This body joins a robot's waterproof knee servo to its water-jet motor and swings with them between two fork arms, whose inner faces are at y = ±19.5, in up to 1 m of pool water. From the knee axis (x outward, y along it, z up), the servo is 15.2 mm wide, spans z = -23.4 to 7.6 and reaches 31 mm back from its horn at y = 19.5; its M2 lugs bear at y = 6.5, z = 10.6 and -26.4, its 2.6 mm lead leaves upward at y = -8.5, and an M3 screw clamps a bearing's inner ring at y = -18.9. The motor, 15 x 20 x 25 mm, stands at (17, -2) with its top at z = 0, and a boss 10 mm across and 2 mm high and a 2.6 mm lead below, under an O-ringed lid seated at z = 4 by 2.2 mm tapping screws at x = 15, y = -15 and 11; the pump on the lid draws its water at x = 9.7, y = -6.5, z = 11, through a 6.5 mm bore that faces the servo; the servo stalls at 0.94 N m, and ten are needed a year.

The two units go in from different sides, the servo along y and the motor from above. A mould would need slides for that, so at ten a year I print the body in resin. It stands upright in the printer, which keeps the lid's seat free of supports.

Both pockets have 0.2 mm of play and share a 1.5 mm wall. The motor's pocket is closed all round, since it must stay dry. Its lead leaves through a 3.8 mm hole at the back, which is then potted. On the servo's side the shared wall rises 3.8 mm or more above the lead-in for the lid's O-ring. Flush with the pocket, its square edge could nick the ring, since that stands out 0.3 mm. So I cut this wall back by 0.4 mm, to x = 8.9, from z = 4 up, which leaves 1.1 mm of it there.

The servo is waterproof, so its box may be open. A slot 2.8 mm wide behind the upper lug lets its lead pass as it slides in, and a bolt with a nut then uses the same slot. The lower lug's screw bites into a 1.7 mm hole.

At the bearing's end, a nut trap in the pocket's floor leaves 3.5 mm of resin to clamp. The servo then covers the nut. A 5.6 mm shoulder touches only the bearing's inner ring. A small tab stands on the back wall.

The model, in FreeCAD:

```python
"""Housing A."""

import math

import FreeCAD as App
import Part
from FreeCAD import Vector

PILOT_D, PILOT_DEPTH = 1.7, 8  # for the 2.2 tapping screws
LEAD_IN = 0.4  # chamfer at the mouth of each seat and pocket
LEAD_D = 2.6
SERVO_L = 31
SERVO_W = 15.2
SERVO_H = 31
SERVO_TOP = 5.5
SERVO_MID = SERVO_W / 2 - SERVO_L / 2
LUG_PITCH = 37
LUG_UNDER = 13
LUG_X = (SERVO_MID + LUG_PITCH / 2, SERVO_MID - LUG_PITCH / 2)
BRG_W = 4
BRG_FLANGE_T = 0.9
BRG_SHOULDER = 5.6
KNEE_Z = 30
FIT = 0.2
FORK_W = 44
FORK_T = 2.5
HORN_Y = FORK_W / 2 - FORK_T
KNEE_BRG_Y = FORK_W / 2 + BRG_FLANGE_T - BRG_W
WALL = 1.7
BOX_X, BOX_TOP = SERVO_W / 2 + FIT + WALL, SERVO_W / 2 + FIT + 1.5
BOX_Y = (-KNEE_BRG_Y + 0.5, HORN_Y - SERVO_TOP)
LUG_Y, LUG_BOSS_L, KNEE_NUT_Y = HORN_Y - LUG_UNDER, 5, -15.4
LUG_BOSS_W, TAB_SIZE, TAB_Z = 17, (3, 6, 7), 2
JET_X, JET_Y, JET_TOP = 17, -2, 4
MOTOR_D = 20
MOTOR_W = 15
MOTOR_L = 25
MOTOR_CORNER = 4
RIB_X, RIB_PITCH, RIB_D = 15, 26, 5.8
JET_LEAD_Y = -6
JET_LEAD_Z = -26.7
JET_LEAD_BORE = 3.8
BACK = Vector(0, -1, 0)


def motor_outline(more, z):
    """The flatted can of the 130 motor, grown all round."""
    w, r, corner = MOTOR_W / 2 + more, MOTOR_D / 2 + more, MOTOR_CORNER + more
    # centre of the corner's arc, tangent to the flat and to the can
    cx = w - corner
    cy = math.sqrt((r - corner) ** 2 - cx ** 2)
    a = math.atan2(cy, cx)
    mx, my = cx + corner * math.cos(a / 2), cy + corner * math.sin(a / 2)
    tx, ty = r * math.cos(a), r * math.sin(a)
    edges = []
    for s in (1, -1):
        def p(x, y):
            return Vector(JET_X + s * x, JET_Y + s * y, z)

        edges += [
            Part.LineSegment(p(w, -cy), p(w, cy)).toShape(),
            Part.Arc(p(w, cy), p(mx, my), p(tx, ty)).toShape(),
            Part.Arc(p(tx, ty), p(0, r), p(-tx, ty)).toShape(),
            Part.Arc(p(-tx, ty), p(-mx, my), p(-w, cy)).toShape(),
        ]
    return Part.Wire(edges)


def slot_outline(x, y, z, pitch, d):
    """A slot along y, pitch between the centres of its ends."""
    r, h = d / 2, pitch / 2
    a, b = Vector(x + r, y - h, z), Vector(x + r, y + h, z)
    c, e = Vector(x - r, y + h, z), Vector(x - r, y - h, z)
    return Part.Wire([
        Part.LineSegment(a, b).toShape(),
        Part.Arc(b, Vector(x, y + h + r, z), c).toShape(),
        Part.LineSegment(c, e).toShape(),
        Part.Arc(e, Vector(x, y - h - r, z), a).toShape(),
    ])


def prism(wire, height):
    return Part.Face(wire).extrude(Vector(0, 0, height))


RIBS = [(RIB_X, JET_Y + s * RIB_PITCH / 2) for s in (-1, 1)]

floor, pocket = -KNEE_Z, HORN_Y - SERVO_H - FIT
servo_x = SERVO_W / 2 + FIT

box = Part.makeBox(2 * BOX_X, BOX_Y[1] - BOX_Y[0], BOX_TOP - floor, Vector(-BOX_X, BOX_Y[0], floor))
box = box.makeFillet(1, [e for e in box.Edges if e.BoundBox.ZLength > 1])

# the motor's box with its two screw ribs
motor_box = prism(motor_outline(WALL, floor), JET_TOP - floor)
ribs = prism(slot_outline(RIB_X, JET_Y, floor, RIB_PITCH, RIB_D), JET_TOP - floor)

# boss behind the upper lug
boss = Part.makeBox(LUG_BOSS_W, LUG_BOSS_L, 10, Vector(-LUG_BOSS_W / 2, LUG_Y - LUG_BOSS_L, LUG_X[0] - 7))
boss = boss.makeFillet(2.5, [e for e in boss.Edges if e.BoundBox.YLength > 1])

# tab on the back wall
tab = Part.makeBox(*TAB_SIZE, Vector(-BOX_X - TAB_SIZE[0], BOX_Y[1] - 1 - TAB_SIZE[1], TAB_Z))

# shoulder for the bearing's inner ring
shoulder = Part.makeCylinder(BRG_SHOULDER / 2, KNEE_BRG_Y + BOX_Y[0], Vector(0, BOX_Y[0], 0), BACK)

housing = box.multiFuse([motor_box, ribs, boss, tab, shoulder]).removeSplitter()

# the servo slides in from the horn's side
housing = housing.cut(Part.makeBox(
    2 * servo_x, BOX_Y[1] - pocket, SERVO_L + 2 * FIT,
    Vector(-servo_x, pocket, SERVO_MID - SERVO_L / 2 - FIT)))
housing = housing.cut(Part.makeBox(
    2 * servo_x, BOX_Y[1] - LUG_Y, 3 * KNEE_Z, Vector(-servo_x, LUG_Y, -1.5 * KNEE_Z)))
housing = housing.cut(Part.makeCylinder(PILOT_D / 2, PILOT_DEPTH, Vector(0, LUG_Y, LUG_X[1]), BACK))

# the servo's lead passes upright through this open slot as the servo slides in; the upper lug's bolt then lies in it
housing = housing.cut(Part.makeBox(
    LEAD_D + FIT, LUG_BOSS_L, KNEE_Z, Vector(-(LEAD_D + FIT) / 2, LUG_Y - LUG_BOSS_L, 0)))

# trap for the knee's nut
nut_r = 2.85 / math.cos(math.pi / 6)
corners = [Vector(nut_r * math.cos(i * math.pi / 3), pocket, nut_r * math.sin(i * math.pi / 3)) for i in range(6)]
nut = Part.Face(Part.makePolygon(corners + corners[:1])).extrude(Vector(0, KNEE_NUT_Y - pocket, 0))
housing = housing.cut(nut)
housing = housing.cut(Part.makeCylinder(1.6, KNEE_BRG_Y, Vector(0, pocket, 0), BACK))

# way for the servo's lead and the jet's intake
housing = housing.cut(Part.makeBox(
    BOX_X + 4, LUG_Y - LUG_BOSS_L - pocket, 3, Vector(-4, pocket, servo_x)))

# the motor drops in from above
housing = housing.cut(prism(motor_outline(FIT, -MOTOR_L), BOX_TOP + MOTOR_L))

# its lead-in
housing = housing.cut(Part.makeLoft(
    [motor_outline(FIT, JET_TOP - LEAD_IN), motor_outline(FIT + LEAD_IN, JET_TOP)], True, True))

# above the lead-in the servo's wall stands back, clear of the lid's O-ring
housing = housing.cut(prism(motor_outline(FIT + LEAD_IN, JET_TOP), BOX_TOP - JET_TOP))

# lead-in for the servo
mouth = Part.makePolygon([
    Vector(-servo_x, BOX_Y[1] - LEAD_IN, -KNEE_Z),
    Vector(servo_x, BOX_Y[1] - LEAD_IN, -KNEE_Z),
    Vector(servo_x + LEAD_IN, BOX_Y[1], -KNEE_Z),
    Vector(-servo_x - LEAD_IN, BOX_Y[1], -KNEE_Z),
    Vector(-servo_x, BOX_Y[1] - LEAD_IN, -KNEE_Z),
])
housing = housing.cut(prism(mouth, 2 * KNEE_Z))

# room for its end boss and tags
housing = housing.cut(prism(slot_outline(JET_X, JET_Y, -MOTOR_L - 3.3, 16 - 10.6, 10.6), 3.3))

# the motor's lead is pushed in here, soldered on outside the pocket, drawn back and potted
housing = housing.cut(Part.makeCylinder(
    JET_LEAD_BORE / 2, JET_X + BOX_X, Vector(JET_X, JET_LEAD_Y, JET_LEAD_Z), Vector(-1, 0, 0)))

for x, y in RIBS:
    housing = housing.cut(Part.makeCylinder(PILOT_D / 2, PILOT_DEPTH, Vector(x, y, JET_TOP - PILOT_DEPTH)))

result = housing.removeSplitter()
Part.show(result)
```
